- One of twelve coils of a 230 V servo motor, four in series a phase; 72,000 a year.
- Needed: 0.51 N m per ampere of crest current. Each turn per coil is worth about 0.0208.
- Current 8.6 A rms continuously, 45 A peak for a second; winding up to 155 °C.
- Datum: front face of the stator stack; radii from the motor axis, offsets from the tooth's middle.
- Tooth: 7.5 wide, 76 long, with 0.25 paper on each flank. At both ends an insulator crown of 3.6 radius, centred 2.3 outside the stack.
- Space along the tooth: radius 28.5 to 41. The next coil begins beyond the line at 15° to the tooth.
- Ends: two forks for 1.1 mm wire at radius 42.5, offset −4.6 and +7, at 86.3 from the datum.
- A circuit board lies at 89.

0.51 / 0.0208 = 24.5, so the coil has 25 turns. They lie in three layers of 10, 9 and 6, counted from the tooth outward. The outer layer is short because the slot narrows toward the rotor; about 2.3 mm stays free between neighbouring coils.

The wire is enamelled copper, 1.1 mm bare and 1.18 mm over the enamel. A turn averages 197 mm, so the coil has 4.9 m and 0.0172 × 4.9 / 0.95 = 0.09 ohm. That makes 6.6 W cold at 8.6 A.

A needle winder lays it straight onto the tooth, from fork to fork, so no joint lies inside the coil. Start and finish both run outward at 10.3 mm above the rear face. All steps from turn to turn are made at the rear, where the crossing wires rise to about 12.5 mm, just under the board. The front end turns stay low, at 9.5 mm.

CAD program (CadQuery, mm):

```python
"""Coil. 25 turns in three layers round the tooth on +x; z = 0 is the front of the stack."""

import cadquery as cq

SHEETS = 152
SHEET_T = 0.5
LINER_PROUD = 2.3
CROWN_R = 3.6
WIRE = 1.18
TAIL_H, TAIL_BEND, TAIL_END = 10.3, 1.7, 43.2  # the winder lays the coil's ends outward into the forks
WIRE_PITCH, FIRST_ROW, FIRST_LAYER, CROSSOVER_LIFT = 1.19, 39.85, 4.6, 0.76
LAYERS = (range(10), range(9, 0, -1), range(1, 7))  # the rows that each layer fills, counted from the yoke
TURN_AT = LINER_PROUD + CROWN_R + WIRE / 2 - FIRST_LAYER  # the end turns lie on the insulator's crown
TURNS = [(layer, FIRST_ROW - row * WIRE_PITCH, FIRST_LAYER + layer * WIRE_PITCH) for layer, rows in enumerate(LAYERS) for row in rows]
FORKS = (-TURNS[0][2], TURNS[-1][2])  # across the tooth, for the coil's start and finish


def coil_corners():
    """The ends of the straight runs of the wire, from the fork at its start to the fork at its finish; an arc leads from each run to the next."""
    stack = SHEETS * SHEET_T
    rise, crossovers = stack + TAIL_H - TAIL_BEND, [stack + TURN_AT + CROSSOVER_LIFT * (a[0] + b[0]) for a, b in zip(TURNS, TURNS[1:])]
    runs = [(cq.Vector(TAIL_END, FORKS[0], stack + TAIL_H), cq.Vector(TURNS[0][1] + TAIL_BEND, FORKS[0], stack + TAIL_H))]
    for (_, r, w), start, end in zip(TURNS, [rise, *crossovers], [*crossovers, rise]):
        runs += [(cq.Vector(r, -w, start), cq.Vector(r, -w, -TURN_AT)), (cq.Vector(r, w, -TURN_AT), cq.Vector(r, w, end))]
    return runs + [(cq.Vector(TURNS[-1][1] + TAIL_BEND, FORKS[1], stack + TAIL_H), cq.Vector(TAIL_END, FORKS[1], stack + TAIL_H))]


runs = coil_corners()
edges = []
for (a, b), (c, _) in zip(runs, runs[1:]):
    edges += [cq.Edge.makeLine(a, b), cq.Edge.makeTangentArc(b, b - a, c)]
edges.append(cq.Edge.makeLine(*runs[-1]))
path = cq.Wire.assembleEdges(edges)

result = cq.Workplane("YZ", origin=runs[0][0].toTuple()).circle(WIRE / 2).sweep(path, transition="transformed")
```
